A drone's fuselage has an opening in its crown, 346 mm long and 160 wide, with 20 mm corners. Design the frame inside it that the hatch closes on.

- Skin: a formed shell 1.2 mm thick. Its inside radius is about 186 mm at the opening's rear end, 188 near the middle and 173 at the front.
- Hatch: sintered in PA12, 1 mm thick, with its outside 0.2 mm below the skin's. In front a tongue, 24 mm wide and 2 thick, hooks under the frame from inside.
- Behind, an M4 thumb screw stands 12 mm in from the opening's rear edge. The hatch's 14 mm boss round it ends 4 mm below the hatch's outside.
- Seal: foam tape 3 mm wide and 1.5 thick, which must be squeezed all round to keep rain out.
- Load: about 23 N of suction on the hatch at cruise speed.
- The cut-out weakens the skin, and the frame has to make up for it.
- One per aircraft, 40 a year.

A ring that follows a doubly curved crown, with a ledge, a lip and a screw lug, would need a complicated mould. At 40 a year it is sintered in PA12.

The rim laps 10 mm under the skin all round, which is its glue land. A ledge 5 mm wide reaches into the opening, enough for the 3 mm tape. It lies 2 mm below the hatch's outside: 1 mm for the hatch and 1 mm for the tape, so the 1.5 mm foam is squeezed by a third where the hatch is held down.

The ledge is 1.8 mm thick, and the hatch's tongue hooks under it. The tape pushes the hatch up too: squeezed by a third, soft foam gives about 0.03 N/mm², or 86 N on its 960 x 3 mm. With the suction that is 109 N, of which the middle tongue takes at most half, 55 N, when only the rear screw is done up. At the ledge's edge, 5 mm out and over 24 mm of width, this bends the ledge with about 21 MPa, and sintered PA12 bears about 45.

Along the outer edge a lip 2 mm wide stands 5 mm down below the ledge. This turns a flat strip into an angle, and stiffens the skin where it was cut.

At the rear a lug 8 mm deep has a 5 mm hole for an M4 insert. A 15 mm clearance above it takes the hatch's boss.

Held only in front and behind, the hatch wouldn't keep the tape squeezed all round. Over the 330 mm between them its curved shell (E = 1700 MPa, I = 4500 mm⁴) would bow up under the suction alone by 5 x 23 x 330³ / (384 x 1700 x 4500) = 1.4 mm, where the tape can follow only 0.5 mm. So each long side has three more lugs, 23, 119 and 216 mm from the opening's rear edge. They stand square to the crown, with their holes 12 mm in from the side, and each takes an M4 insert for a thumb screw 12 mm long. Their tops lie 3.5 mm below the hatch's outside, and run into the ledge. Between opposite lugs 114 mm stay free. There are none further forward, where a circuit board 140 mm wide goes in through the opening and is screwed down.

The hatch has to match, and this is asked of its designer:

- Six 14 mm bosses, from 2 mm above the hatch's outside to 3.5 mm below it.
- Two more tongues like the first, 48 mm to each side of it, which hold the front corners.
- A rib 3 mm thick just inside the ledge, 20 mm deep along the sides and 12 round the ends, as the hatch's 1 mm edge is too soft to hold the tape down between screws. The hatch slides 10 mm forward as its tongues go under the ledge, so the rib is only 2.5 mm deep over each lug and for 11 mm ahead of it.

Tape and suction push up with about 0.12 N on each millimetre of edge. On the longest stretch, 125 mm from the foremost screw to the front, a side rib (I = 2000 mm⁴) then bows by 5 x 0.12 x 125⁴ / (384 x 1700 x 2000) = 0.11 mm. At a front corner about 10 N lift the end rib (I = 432 mm⁴), 25 mm beyond the middle of its tongue, by 10 x 25² x (48 + 25) / (3 x 1700 x 432) = 0.2 mm, and the tongue has 0.1 mm of play. Both leave the tape squeezed.

The model, in build123d, is of the rim alone:

```python
"""Fore hatch rim, in the aircraft's axes: x is forward and z is up. The opening's rear edge is at x = 124, and the fuselage's axis at z = 387."""

import functools
from bisect import bisect
from build123d import *

X, Y, Z = Vector(1, 0, 0), Vector(0, 1, 0), Vector(0, 0, 1)
SKIN = 1  # from the hatch's outside to the skin's inside
BOND = 0.15  # glue line
AXIS_Z = 387
DOME_X, TAIL_X, TAIL_RIM = 573, -816, 4  # where the skin ends in front and behind, and the length of the tail's edge
HULL = [(-900, 42), (TAIL_X - TAIL_RIM, 58), (-600, 104), (-400, 140), (-120, 174), (200, 189), (414, 181), (496, 170), (DOME_X, 151), (610, 137)]  # x, radius
HATCHES = {"fore": (124, 470, 80), "aft": (-380, -40, 82)}  # from x, to x, half width
HATCH_R, HATCH_WALL, HATCH_LAP, HATCH_LEDGE, HATCH_LIP, HATCH_SCREW_IN = 20, 1, 10, 5, (2, 5), 12
HATCH_SEAT = 1
HATCH_LEDGE_T = 1.8
HATCH_SIDE_X, HATCH_SIDE_TOP = (147, 243, 340), 3.5  # the side screws, and from the hatch's outside down to their lugs; further forward a circuit board goes in


def mix(a, b, t):
    return a + (b - a) * t


def brick(x, y, z):
    """A block between two limits on each axis."""
    return Solid.make_box(*(abs(b - a) for a, b in (x, y, z)), Plane((min(x), min(y), min(z))))


def rod(start, end, d):
    way = Vector(end) - Vector(start)
    return Solid.make_cylinder(d / 2, way.length, Plane(start, z_dir=way))


@functools.cache
def hull_line(depth):
    line = Edge.make_spline([Vector(p) for p in HULL], parameters=[x for x, radius in HULL])
    return [line @ (k / 300) + (line % (k / 300)).cross(Z) * depth for k in range(301)]


def hull_radius(x, depth=SKIN):
    points = hull_line(depth)
    k = bisect([p.X for p in points], x)
    a, b = points[k - 1], points[k]
    return mix(a.Y, b.Y, (x - a.X) / (b.X - a.X))


@functools.cache
def hull(depth, *stations):
    """The fuselage's body of revolution, in lengths between the stations."""
    points = hull_line(depth)[::10]
    ends = (points[0].X - 1, *stations, points[-1].X + 1)
    with BuildSketch() as profile:
        with BuildLine():
            Spline(*points)
            Polyline(points[-1], (points[-1].X, 0), (points[0].X, 0), points[0])
        make_face()
    with BuildPart() as body:
        for rear, front in zip(ends, ends[1:]):
            with BuildSketch(Plane((0, 0, AXIS_Z), x_dir=X, z_dir=Y)):
                add(profile.sketch)
                with Locations((rear, 0)):
                    Rectangle(front - rear, 2 * AXIS_Z, align=(Align.MIN, Align.CENTER), mode=Mode.INTERSECT)
            revolve(axis=Axis((0, 0, AXIS_Z), X))
    return body.part


def hatch_plan(which, grow):
    rear, front, half = HATCHES[which]
    with BuildSketch(Plane.XY.offset(AXIS_Z)) as plan:
        with Locations(((rear + front) / 2, 0)):
            RectangleRounded(front - rear + 2 * grow, 2 * (half + grow), HATCH_R + grow)
    return plan.sketch


def hull_layer(plan, outer, inner):
    """What lies between two depths of the fuselage's top, over a plan."""
    with BuildPart() as layer:
        extrude(plan, amount=250)
        add(hull(outer), mode=Mode.INTERSECT)
        add(hull(inner), mode=Mode.SUBTRACT)
    return layer.part


def hatch_seat(which):
    """Where the hatch's thumb screw bears, at its aft end."""
    x = HATCHES[which][0] + HATCH_SCREW_IN
    return Vector(x, 0, AXIS_Z + round(hull_radius(x, 0)) + 2)


def side_seat(which, x, side):
    """On the hatch's outside, where a side screw stands square to the crown: z is outward."""
    y, radius = side * (HATCHES[which][2] - HATCH_SCREW_IN), hull_radius(x, 0)
    rise, up = (hull_radius(x + 20, 0) - hull_radius(x - 20, 0)) / 40, (radius ** 2 - y ** 2) ** 0.5
    out = Vector(-rise * radius, y, up)
    return Plane((x, y, AXIS_Z + up), x_dir=Y.cross(out), z_dir=out)


which = "fore"

seat, ledge = hatch_seat(which), HATCH_WALL + HATCH_SEAT
with BuildPart() as rim:
    add(hull_layer(hatch_plan(which, HATCH_LAP), SKIN + BOND, ledge + HATCH_LEDGE_T + HATCH_LIP[1]))
    add(hull_layer(hatch_plan(which, HATCH_LAP - HATCH_LIP[0]), ledge + HATCH_LEDGE_T, 3 * HATCH_LIP[1]), mode=Mode.SUBTRACT)
    add(hull_layer(hatch_plan(which, 0), -1, ledge), mode=Mode.SUBTRACT)
    extrude(hatch_plan(which, -HATCH_LEDGE), amount=250, mode=Mode.SUBTRACT)
    add(brick((seat.X - HATCH_SCREW_IN - 4, seat.X + 7), (-7, 7), (seat.Z - 14, seat.Z - 6)))  # lug for the insert
    add(rod(seat, seat - Z * 6, 15), mode=Mode.SUBTRACT)
    add(rod(seat, seat - Z * 14, 5), mode=Mode.SUBTRACT)
    for x in HATCH_SIDE_X:  # lugs along the sides, which keep the tape squeezed there
        for side in (1, -1):
            at = side_seat(which, x, side).location
            add(at * brick((-7, 7), (side * -7, side * (HATCH_SCREW_IN + 4)), (-HATCH_SIDE_TOP - 8, -HATCH_SIDE_TOP)))
            add(at * rod((0, 0, 0), (0, 0, -HATCH_SIDE_TOP - 9), 5), mode=Mode.SUBTRACT)

result = rim.part
```
